- Closes the hollow boot of a toy astronaut, in a contrasting colour, and is what he stands on.
- Datum: floor, under the hip axis and the boot's middle; front is -y; mm.
- Boot (ABS): lower edge at z 1.5, from y -10.8 to 12.6, corners of 2.4 radius; 12 wide at y 8.7, narrowing straight to 10.4 at the toe and 11.7 at the heel.
- Its open mouth is 8.6 wide at y 8.7, 7.2 at the toe and 8.4 at the heel, from y -9.1 to 10.9, and nearly straight for 3 mm up.
- Seated, with his legs about 1° short of level, the figure's heel has room to y 13.0.
- A child may pull at it with 67 N; it must never come off.
- The same piece fits left and right feet. 100,000 a year.

A flat plate alone would hang on a narrow edge, so the sole has a plug that enters the boot. The plug is 0.1 mm smaller than the mouth all round and 2.6 mm high. Its sides offer about 55 x 2.6 = 143 mm² to the joint, so a 67 N pull loads it with only 0.5 MPa. ABS is chosen to weld to the ABS boot. The weld must be made with a solvent cement thickened with dissolved ABS, which fills the 0.1 mm gap; ultrasound would not join sides that do not touch.

The plate is 1.5 mm thick and follows the boot's outline. At the top it stands out 0.3 mm at the sides and heel and 0.7 at the toe, which shows as a coloured edge and hides small errors of fit. The heel ends at y 12.9, only 0.1 mm inside its room. The outline narrows toward the floor, which gives draft.

Plate and plug together would be 4.1 mm thick and could sink. A pocket from above brings the middle back to 1.5 mm. The piece is symmetrical about its length, so one straight-pull mould serves both feet.

The model, in build123d:

```python
"""Sole. Closes the boot; origin on the floor under the hip axis."""

import math
from build123d import *

DRAFT = 1.0
SLOPE = math.tan(math.radians(DRAFT))
BOND = 0.1  # play in a seat that is cemented or welded
HIP_Z = 24.5
SHELL = 1.5
BOOT_X, SOLE_H, ANKLE = 9.8, 1.5, (7, 6)


def flat(points, plane=Plane.XY, radius=0):
    """A face on the plane through the points, its corners rounded by radius."""
    face = Face(Wire.make_polygon([(*p, 0) for p in points]))
    return plane * (face.fillet_2d(radius, face.vertices()) if radius else face)


def skin(faces, ruled=True):
    return Solid.make_loft([face.outer_wire() for face in faces], ruled)


def level(z):
    return Plane.XY.offset(z)


def oblong(x0, x1, y0, y1, inset=0):
    return [(x0 + inset, y0 + inset), (x1 - inset, y0 + inset), (x1 - inset, y1 - inset), (x0 + inset, y1 - inset)]


def inward(points, by):
    """An anticlockwise polygon with each side moved in by so much."""
    out = []
    for before, here, after in zip(points[-1:] + points[:-1], points, points[1:] + points[:1]):
        a, b = (Vector(*here) - Vector(*before)).normalized(), (Vector(*after) - Vector(*here)).normalized()
        shift = Vector(-a.Y - b.Y, a.X + b.X) * (by / (1 + a.dot(b)))
        out.append((here[0] + shift.X, here[1] + shift.Y))
    return out


def drafted(points, z0, z1, radius=0, slope=SLOPE, plane=Plane.XY):
    """A prism on an anticlockwise polygon that narrows from z0 to z1."""
    return skin([flat(points, plane.offset(z0), radius), flat(inward(points, abs(z1 - z0) * slope), plane.offset(z1), radius)])


def block(x0, x1, y0, y1, z0, z1):
    (x0, x1), (y0, y1), (z0, z1) = sorted((x0, x1)), sorted((y0, y1)), sorted((z0, z1))
    return Solid.make_box(x1 - x0, y1 - y0, z1 - z0, Plane((x0, y0, z0)))


def leg_rows(rows, inset=0):
    """Sections of a left leg: height over the floor, centre x, half width, reach forward and back of the hip, corner radius."""
    faces = []
    for z, x, a, front, back, r in rows:
        y, a, front, back = leg_seam(z - HIP_Z), a - inset, front - inset, back - inset
        fore, aft = a - 0.04 * (front + y), a - 0.04 * (back - y)
        face = flat([(x + fore, -front), (x + a, y), (x + aft, back), (x - aft, back), (x - a, y), (x - fore, -front)], level(z - HIP_Z))
        faces.append(face.fillet_2d(max(r - inset, 0.6), [v for v in face.vertices() if abs(v.Y - y) > 1e-3]))
    return faces


def leg_seam(z):
    """The leg is widest in the plane through the hip and the ankle."""
    return ANKLE[0] * min(z, 0) / (ANKLE[1] - HIP_Z)


BOOT = [(SOLE_H, BOOT_X, 6, 10.8, 12.6, 2.4), (6.5, BOOT_X, 5.8, 9.7, 11.6, 2.6), (9.6, BOOT_X - 0.2, 5.3, 6.8, 10.4, 2.8), (11.2, BOOT_X - 0.4, 4.7, 3, 9.2, 2.8)]


def sole_plug(play=0):
    """The mouth of the hollow boot."""
    z, x, a, front, back, r = BOOT[0]
    return skin(leg_rows([(z, x, a, front, back, r), (z + 3, x, a - 0.05, front - 0.05, back - 0.05, r)], SHELL + 0.2 - play))


z, x, a, front, back, r = BOOT[0]
with BuildPart() as part:
    add(skin(leg_rows([(0, x, a + 0.1, front + 0.5, back + 0.1, r), (SOLE_H, x, a + 0.3, front + 0.7, back + 0.3, r)])).moved(Pos(-x, 0, HIP_Z)))
    add((sole_plug(-BOND) - block(0, 20, -20, 20, SOLE_H + 2.6 - HIP_Z, 0)).moved(Pos(-x, 0, HIP_Z)))
    add(drafted(oblong(-2.6, 2.6, 2.9 - front, back - 2.9), SOLE_H + 3, SOLE_H, 0.8), mode=Mode.SUBTRACT)

result = part.part
```
